- Front and top of a robot's sensor tower, which carries a turning camera head.
- Datum: top face, front face, centre line.
- Tower shell: 2 mm sheet, 210 mm wide outside, reaching 334 mm back, with rear corners of radius 85 mm. This part closes its front and top.
- Deck: 353 mm down; leave 2 mm for foam.
- Head's neck ring: 184 mm outside, centred 240 mm back, with an O-ring and four M6 on a 158 mm circle. A slip ring of 32 mm and leads up to 33 mm from the centre pass through.
- On the front, by depth: microphone M20 at 43; hood, M4 at ±68, 94 and 186; gas transmitter, M4 at ±35, and its lead, 138; sensor bracket, M4 at ±47, 214 and ±76, 272; sensor lead, 243.
- A 100 N push on the head pulls up to 95 N at one M6.
- Splashes, IP54; 60 a year.

Front and top come from one 3 mm sheet of 5052, laser cut and bent once. The front upper edge is then a bend, with no weld to leak or to dress, and the sheet welds to the shell and is coated with it.

The top continues past the neck's centre as a flat plate with the shell's round outline, and lies on the shell's edges. It stays flat under the neck ring, so the O-ring seals on plain sheet. Four 8.7 mm holes take pressed-in M6 nuts for the ring's screws.

The opening amid them is 70 mm, which passes the slip ring and the leads 33 mm out. The front ends 351 mm down and leaves the foam its 2 mm. All holes are cut flat, before the bend. The sensor bracket gets pressed-in nuts, because it is fitted from outside; hood and transmitter have clearance holes for screws from within.

The model, in build123d:

```python
"""Tower cap. The tower's front and top in one piece.

The origin lies on the floor under the robot: the top face is at z = 788, the front face at y = -230, the centre line at x = 0.
"""

import math
from build123d import *

CLEAR = {3: 3.4, 4: 4.5, 5: 5.5, 6: 6.6, 8: 9.0}
CLINCH = {3: 4.2, 4: 5.4, 5: 6.4, 6: 8.7}  # holes for self-clinching nuts
CUT = Mode.SUBTRACT


def ring(d, count, first=45):
    """Evenly spaced spots on a circle."""
    return [(d / 2 * math.cos(a), d / 2 * math.sin(a)) for a in (math.radians(first + 360 * k / count) for k in range(count))]


def corners(dx, dy, x=0, y=0):
    """Four spots, dx and dy to each side of a middle."""
    return [(x + i * dx, y + j * dy) for i in (-1, 1) for j in (-1, 1)]


def moved(spots, x, y):
    return [(u + x, v + y) for u, v in spots]


THICK = 3
DECK_Z = 435
LEAD_HOLE = 10
TOWER_R, TOWER_FRONT, TOWER_TOP, PAN_Y = 105, -230, 788, 10
TOWER_BACK, BACK_R = 104, 85  # the round back has a flat 40 wide between its corners
FOAM_GAP = 2
TOWER_Z = DECK_Z + FOAM_GAP
MIC_Z = 745
HOOD_Z = 588
HOOD_H = 120
HOOD_SCREWS = corners(68, 46, 0, HOOD_H / 2)
GAS_UNIT_Z, GAS_UNIT_SCREWS = 650, [(-35, 0), (35, 0)]
BRACKET_SCREWS = [(-76, 516), (76, 516), (-47, 574), (47, 574)]
BOX_LEAD_Z = 545
NECK_BOLTS = ring(158, 4)


def top(z=0):
    return Plane.XY.offset(z)


def front(y=0):
    return Plane((0, y, 0), (1, 0, 0), (0, -1, 0))


def left(x=0):
    return Plane((x, 0, 0), (0, 1, 0), (1, 0, 0))


def on(face, spots, lift=0):
    """Places on a face, with z out of it."""
    base = face.location if isinstance(face, Plane) else face
    return [base * Pos(u, v, lift) for u, v in spots]


def rectangle(u0, u1, v0, v1):
    return [(u0, v0), (u1, v0), (u1, v1), (u0, v1)]


def drill(face, spots, d, depth):
    with Locations(*on(face, spots)):
        Cylinder(d / 2, depth, align=(Align.CENTER, Align.CENTER, Align.MAX), mode=CUT)


def folded(face, path, t, length, r=None):
    """Sheet t thick that lies to the left of a path and is bent at its corners, extruded from the face."""
    points = [Vector(*p) for p in path]
    ways = [(b - a).normalized() for a, b in zip(points, points[1:])]
    normals = [Vector(-w.Y, w.X) for w in ways]
    pairs = zip(normals[:1] + normals, normals + normals[-1:])
    other = [p + (a + b) * t / (1 + a.dot(b)) for p, (a, b) in zip(points, pairs)]
    with BuildSketch(face) as section:
        Polygon(*[(p.X, p.Y) for p in points + other[::-1]], align=None)
        for k in range(1, len(path) - 1):
            inside, outside = (other[k], points[k]) if ways[k - 1].cross(ways[k]).Z > 0 else (points[k], other[k])
            fillet(section.vertices().sort_by_distance(inside)[0], r or t)
            fillet(section.vertices().sort_by_distance(outside)[0], (r or t) + t)
    if length:
        extrude(section.sketch, length, dir=face.z_dir)
    return section.sketch


def tower_plan(inset, front_y):
    """Flat in front and round behind."""
    with BuildSketch(mode=Mode.PRIVATE) as plan:
        Polygon(*rectangle(inset - TOWER_R, TOWER_R - inset, front_y, TOWER_BACK - inset), align=None)
        fillet(plan.vertices().group_by(Axis.Y)[-1], BACK_R - inset)
    return plan.sketch


with BuildPart() as cap:
    folded(left(-TOWER_R), [(PAN_Y, TOWER_TOP), (TOWER_FRONT, TOWER_TOP), (TOWER_FRONT, TOWER_Z)], THICK, 2 * TOWER_R)
    extrude(Pos(0, 0, TOWER_TOP - THICK) * tower_plan(0, PAN_Y), THICK, dir=(0, 0, 1))
    drill(top(TOWER_TOP), [(0, PAN_Y)], 70, THICK)
    drill(top(TOWER_TOP), moved(NECK_BOLTS, 0, PAN_Y), CLINCH[6], THICK)
    face = front(TOWER_FRONT)
    drill(face, [(0, MIC_Z)], 20.2, THICK)
    drill(face, moved(HOOD_SCREWS, 0, HOOD_Z) + moved(GAS_UNIT_SCREWS, 0, GAS_UNIT_Z), CLEAR[4], THICK)
    drill(face, [(0, GAS_UNIT_Z)], 2 * LEAD_HOLE, THICK)
    drill(face, [(0, BOX_LEAD_Z)], LEAD_HOLE, THICK)
    drill(face, BRACKET_SCREWS, CLINCH[4], THICK)

result = cap.part
```
